Round the blades of a turbomolecular pump stands this vacuum wall, one bar outside and down to 1e-8 mbar inside, which joins inlet, test-gas port and base; 600 are needed a year. Measured from its joint with the base, it fits a 121.9 mm spigot with a rubber ring 3.5 mm up and six M5 screws on 142 mm, carries a port at 21 mm whose 41 mm square flange has a 24 mm spigot with a 2 mm rubber ring round it, four M3 screws on a 33 mm square and a seat 72 mm from the axis, and ends at 142 mm in an ISO-K100 flange. Inside, it presses on a 121.9 mm blade stack, with its top at 103 mm, through a 2.5 mm rubber ring, clears the 112 mm, 51,000 rpm rotor up to 102 mm, and holds a 99.6 mm inlet screen at 124 mm under a 3.2 mm wire circlip.

I turn the housing from thick 6061-T6 tube and mill the port's seat flat. Its 152 mm foot is 42 mm high because the port's 41 mm flange needs that flat; 13 mm of metal at its screws leaves room for blind M3 holes. Above the foot the wall is 5 mm thick round a 122 mm bore. Air pressure hardly loads it: in the neck, 2.4 mm thick behind the circlip's groove, it causes 0.1 MPa x 54/2.4 = 2.3 MPa. Whether the wall contains a burst rotor is still to be tested.

An inner shoulder sits 1.9 mm above the blade stack and squeezes the 2.5 mm ring by a quarter. The rubber clamps the stack, yet lets the foot close fully on the base. Above the shoulder a cone narrows the bore to 96 mm, which leaves a 2 mm ledge for the screen below the 100 mm inlet.

The part in build123d (millimetres):

```python
"""Housing. The joint with the base lies at z = 48, and z runs toward the inlet."""

from math import cos, radians, sin, sqrt, tan
from build123d import *

BASE_R = 76
EDGE = 0.4
BASE_H = 48
STACK_R = 61
LEAD_IN, LEAD_IN_RISE = 2, 0.8  # chamfer that a seal passes
METRIC = {3: (0.5, 3.4, 5.5, 2.5), 4: (0.7, 4.5, 7, 3), 5: (0.8, 5.5, 8.5, 4), 6: (1, 6.6, 10, 5)}
TAPPED = {3: 8, 4: 8.5, 5: 9.5}
GLAND_DEPTH, GLAND_WIDTH = 0.75, 1.4  # O-ring glands, in cords
CORD = 2
STACK_CORD = 2.5
INTERSTAGE = dict(z=69, seat=72, face=89, bore=24, cord=CORD, plate=3, square=41, holes=33, rim=20, recess=13.1, neck=14)
INTERSTAGE_ANGLE = 180
SEAT_DEPTH = 18
SEAT_MARGIN = 1.5
HOUSING_LEDGE, HOUSING_R, HOUSING_ROOF, NECK_R, INLET_Z, INLET_R = 90, 66, 160, 54, 190, 50
ISO_R, ISO_T, ISO_RECESS_R, ISO_RECESS, CLAW_IN, CLAW_OUT, CLAW_DEPTH, CLAW_ROUND = 65, 12, 51, 4.5, 57.5, 62.5, 2, 1.5
BOLT_R = 71
BOLTS = 6
BOLT_START = 30
SCREEN_Z = 172
SCREEN_T = 0.5
SCREEN_SEAT_R = 48
SNAP_WIRE = 3.2
TIP_R = 56
FIRST_STATOR = 78
SHORT = dict(root=44, pitch=8, rows=5, height=3.4, angle=25)
LONG = dict(root=35, pitch=11, rows=3, height=5.4, angle=35)
SHORT_STATORS = [FIRST_STATOR + i * SHORT["pitch"] for i in range(SHORT["rows"])]
LONG_STATORS = [SHORT_STATORS[-1] + SHORT["pitch"] + i * LONG["pitch"] for i in range(LONG["rows"])]
STACK_TOP = LONG_STATORS[-1] + LONG["pitch"]
STACK_SHOULDER = STACK_TOP + GLAND_DEPTH * STACK_CORD
ON_FLOOR = (Align.CENTER, Align.CENTER, Align.MIN)


def circle_of(radius, count=4, start=0):
    angles = [radians(start + 360 * i / count) for i in range(count)]
    return [(radius * cos(a), radius * sin(a)) for a in angles]


def side(radius, z, angle=0, y=0):
    """A place on the pump's side, its z pointing outward."""
    return Rot(0, 0, angle) * Pos(radius, y, z) * Rot(0, 90, 0)


HOUSING_BOLTS = circle_of(BOLT_R, BOLTS, BOLT_START)
INTERSTAGE_SEAT = side(INTERSTAGE["seat"], INTERSTAGE["z"], INTERSTAGE_ANGLE)
HOUSING_FOOT = [(BASE_R - EDGE, BASE_H), (BASE_R, BASE_H + EDGE), (BASE_R, HOUSING_LEDGE - EDGE)]
HOUSING_BORE = [(STACK_R + LEAD_IN_RISE, BASE_H), (STACK_R, BASE_H + LEAD_IN), (STACK_R, STACK_SHOULDER), (TIP_R, STACK_SHOULDER),
                (SCREEN_SEAT_R, STACK_SHOULDER + 4)]
INLET_BORE = [(ISO_RECESS_R, INLET_Z), (ISO_RECESS_R, INLET_Z - ISO_RECESS), (INLET_R, INLET_Z - ISO_RECESS), (INLET_R, SCREEN_Z),
              (SCREEN_SEAT_R, SCREEN_Z), HOUSING_BORE[-1]]
INLET_RIM = [(ISO_R - EDGE, INLET_Z), (ISO_R, INLET_Z - EDGE), (ISO_R, HOUSING_ROOF), (HOUSING_R, HOUSING_ROOF - 1),
             (HOUSING_R, HOUSING_LEDGE), (BASE_R - EDGE, HOUSING_LEDGE), HOUSING_FOOT[-1]]
NECK, CLAW_GROOVE = (NECK_R, ISO_R, HOUSING_ROOF, INLET_Z - ISO_T), (CLAW_IN, CLAW_OUT, INLET_Z - ISO_T, INLET_Z - ISO_T + CLAW_DEPTH)
SNAP_GROOVE = INLET_R, INLET_R + SNAP_WIRE / 2, SCREEN_Z + SCREEN_T - 0.1, SCREEN_Z + SCREEN_T + SNAP_WIRE + 0.1


def flange_screws(port):
    return circle_of(port["holes"] / sqrt(2), start=45)


def recess_d(bore, cord):
    return bore + 2 * GLAND_WIDTH * cord


def turned(profile):
    with BuildPart() as part:
        with BuildSketch(Plane.XZ):
            Polygon(*dict.fromkeys(profile), align=None)
        revolve(axis=Axis.Z)
    return part.part


def ring(inner, outer, z0, z1):
    return turned([(inner, z0), (outer, z0), (outer, z1), (inner, z1)])


def drilled(d, depth, point=140):
    """A blind hole down from z = 0, with the drill's point."""
    return turned([(0, 0), (d / 2, 0), (d / 2, -depth), (0, -depth - d / 2 * tan(radians(90 - point / 2)))])


def tapped(d, depth, core_depth=None):
    pitch = METRIC[d][0]
    return drilled(d - pitch, core_depth or depth + 2 * pitch) + turned([(0, 0), (d / 2 + 0.2, 0), (d / 2, -0.2), (d / 2, -depth), (0, -depth)])


def sealed_bore(port, depth):
    """A bore with its O-ring recess, down from z = 0."""
    return ring(0, port["bore"] / 2, -depth, 0) + ring(0, recess_d(port["bore"], port["cord"]) / 2, -GLAND_DEPTH * port["cord"], 0)


def flange_seat(port):
    with BuildPart() as seat:
        Box(port["square"] + 2 * SEAT_MARGIN, BASE_R, BASE_R - port["seat"] + 1, align=ON_FLOOR)
        add(sealed_bore(port, SEAT_DEPTH))
        with Locations(flange_screws(port)):
            add(tapped(3, TAPPED[3]))
    return seat.part


with BuildPart() as housing:
    add(turned(HOUSING_FOOT + INLET_RIM[::-1] + INLET_BORE + HOUSING_BORE[::-1]))
    add([ring(*NECK), ring(*CLAW_GROOVE), ring(*SNAP_GROOVE)], mode=Mode.SUBTRACT)
    fillet(housing.edges().filter_by_position(Axis.Z, CLAW_GROOVE[3] - 0.1, CLAW_GROOVE[3] + 0.1), CLAW_ROUND)
    with Locations(HOUSING_BOLTS):
        add(ring(0, METRIC[5][1] / 2, BASE_H, HOUSING_LEDGE), mode=Mode.SUBTRACT)
    with Locations(INTERSTAGE_SEAT):
        add(flange_seat(INTERSTAGE), mode=Mode.SUBTRACT)

result = housing.part
```
